The left upper arm of a soccer robot needs a cover that turns with it and takes the knocks of side falls. It should look like a rounded shoulder.

Datum: the shoulder axis, at the robot's middle; x outward, y rear, z up, arm hanging. The arm is a channel with its web at x 86 to 89 and flanges out to x 106. It is 40 mm deep, centred on the axis, and reaches up to z 12. The front flange, at y -20, has M2.5 threads at x 102.75, z -15 and -40.

Below, a guard plate on the elbow begins at z -48 and moves with the arm. The forearm swings in a plane that starts at x 125. The trunk's side is at x 68. The cover must go on from outside with the arm already fitted. Four a year, painted.

It has to slip over a finished arm from outside, so it is a domed cup, open toward the trunk and below. At four a year a mould makes no sense. Nylon powder printing gives the double curve and the screw seats in one piece, and PA12 gives under a knock instead of cracking.

The wall is 1.6 mm. The shell is 45 mm deep front to back, to go over the 40 mm channel. It bulges out to x 121, 4 mm inside the forearm's plane. The lower edge stops at z -47, 1 mm above the elbow guard, so the two read as one surface. The dome starts at a crease at z 16 and closes at z 28, above the arm's end. The walls begin to draw in below the crease: at the flanges' upper outer corners, x 106 and z 12, a plain inside leaves about 19.8 mm each side of the axis for an arm that needs 20, and so fouls both corners by 0.2 mm. The inside is therefore cut out there to y -20.3 and 20.3, up to z 12.3 and out to x 106.6; the cut runs out into the wall near z 5.5, and at least 1.2 mm of wall stays.

Two bosses in the front wall reach back to the flange, so the screws clamp solid material. Their heads sit in 5.3 mm wells over a 1.6 mm floor. Below z -12 the inner edge is cut back to x 90.

The model, in build123d:

```python
"""Left shoulder shell."""

import math
from bisect import bisect
from collections import namedtuple
from functools import cache
from itertools import accumulate
from build123d import *

FOREARM_X = 125
Servo = namedtuple("Servo", "width length nose cap lug core row stations tail_row tail_station horn circle screw boss")
SMALL = Servo(width=35.6, length=50.6, nose=12, cap=17.75, lug=14.5, core=12.2, row=15, stations=(4, -13, -30), tail_row=8.5, tail_station=-35.8, horn=22, circle=16, screw=2, boss=7)
HORN_T = 3
HORN_GAP = 0.5
FACE_S = SMALL.cap + HORN_GAP + HORN_T
WALL = 1.6
WELL_D = 5.3
PRINTED_25 = 2.9
COLLAR = (32, 43)
SKIN_SPANS = 36
BOSS_D = 8
SHOULDER_ROWS = [(-47, 22.5, 40, 2.6, 8, 0), (-38, 22.5, 40, 2.6, 8, 0), (-29, 22.5, 40, 2.6, 8, 0), (-20, 22.5, 40, 2.6, 8, 0), (-11, 22.5, 40, 2.6, 8, 0), (-1, 22.5, 39.8, 2.6, 8, 0),
                 (8, 22.5, 38.8, 2.6, 7, 0), (16, 22.3, 36.5, 2.6, 6, 0)]
DOME_ROWS = [SHOULDER_ROWS[-1], (21, 19.3, 32, 2.6, 5, 0), (25, 15, 26.5, 2.6, 4, 0), (28, 8.5, 19, 2.6, 3, 0)]  # the dome begins at a crease
SHOULDER_X, SHOULDER_CUT, SHOULDER_SCREWS = 81, [(0, 2), (9, -12), (9, -50), (-2, -50), (-2, 2)], (-15, -40)
ELBOW_X = FOREARM_X - FACE_S
SHOULDER_SCREW_X = ELBOW_X - 1
ARM_FRONT = 20
SHOULDER_RELIEF = (106.6, 40.6, 12.3)  # room for the flanges' upper corners: outer x, width, top
X, Y, Z = Vector(1, 0, 0), Vector(0, 1, 0), Vector(0, 0, 1)
CUT = Mode.SUBTRACT
DOWN = (Align.CENTER, Align.CENTER, Align.MAX)


def front(y):
    """A plane that shows x and z, at y; it faces forward."""
    return Plane.XZ.offset(-y)


def rounded(points, r):
    with BuildSketch() as shape:
        area = sum(a[0] * b[1] - a[1] * b[0] for a, b in zip(points, points[1:] + points[:1]))
        Polygon(*(points if area > 0 else points[::-1]), align=None)
        if r:
            fillet(shape.vertices(), r)
    return shape.sketch


def drill(plane, points, d, depth, mode=CUT):
    """Round holes (or bosses) that go from the plane into what lies behind it."""
    with Locations(*[plane.location * Pos(x, y) for x, y in points]):
        Cylinder(d / 2, depth, align=DOWN, mode=mode)


def skin(rows, plane, wall=0.0):
    """A smooth body through D-shaped sections that stand on the seam (the plane's x axis) and bulge along its y. With wall, the room inside, open below and at the seam."""
    sections, past = [], bool(wall)
    for z, half, reach, across, along, dip in rows:
        fine = []
        for k in range(401):
            c, s = math.cos(k * math.pi / 400), math.sin(k * math.pi / 400) * (0 < k < 400)
            x = (half - wall) * math.copysign(abs(c) ** (2 / across), c)
            f = min(max((COLLAR[1] - abs(x)) / (COLLAR[1] - COLLAR[0]), 0), 1)
            fine.append(Vector(x, (reach - wall + past) * s ** (2 / along) - past - dip * f * f * (3 - 2 * f), z - wall))
        run = [0, *accumulate((b - a).length for a, b in zip(fine, fine[1:]))]
        spots = [(bisect(run, s := run[-1] * k / SKIN_SPANS) - 1, s) for k in range(1, SKIN_SPANS)]
        points = [fine[0], *(fine[i] + (fine[i + 1] - fine[i]) * ((s - run[i]) / (run[i + 1] - run[i])) for i, s in spots), fine[-1]]
        curve = Edge.make_spline(points, [Y * (k * run[-1] / SKIN_SPANS) for k in (1, -1)], parameters=list(range(SKIN_SPANS + 1)), scale=False)
        sections.append(plane * Wire([curve, Edge.make_line(fine[-1], fine[0])]))
    return Solid.make_loft(sections)


@cache
def make_left_shoulder_shell():
    """The origin is on the shoulder axis, in the robot's middle; the arm hangs along -z."""
    seam = Plane((SHOULDER_X, 0, 0), x_dir=-Y, z_dir=Z)
    screws = [(SHOULDER_SCREW_X, z) for z in SHOULDER_SCREWS]
    with BuildPart() as room:
        add([skin(rows, seam, WALL) for rows in (SHOULDER_ROWS, DOME_ROWS)])
        drill(front(-30), screws, BOSS_D, 30 - ARM_FRONT)
    with BuildPart() as part:
        add([skin(rows, seam) for rows in (SHOULDER_ROWS, DOME_ROWS)])
        add(room.part, mode=CUT)
        outer, width, top = SHOULDER_RELIEF
        with Locations((SHOULDER_X, 0, 0)):
            Box(outer - SHOULDER_X, width, top, align=(Align.MIN, Align.CENTER, Align.MIN), mode=CUT)
        with BuildSketch(Plane((SHOULDER_X, 0, 0), x_dir=X, z_dir=-Y)):
            add(rounded(SHOULDER_CUT, 0))
        extrude(amount=30, both=True, mode=CUT)
        drill(front(-30), screws, PRINTED_25, 30)
        drill(front(-30), screws, WELL_D, 30 - ARM_FRONT - WALL)
    return part.part


result = make_left_shoulder_shell()
```
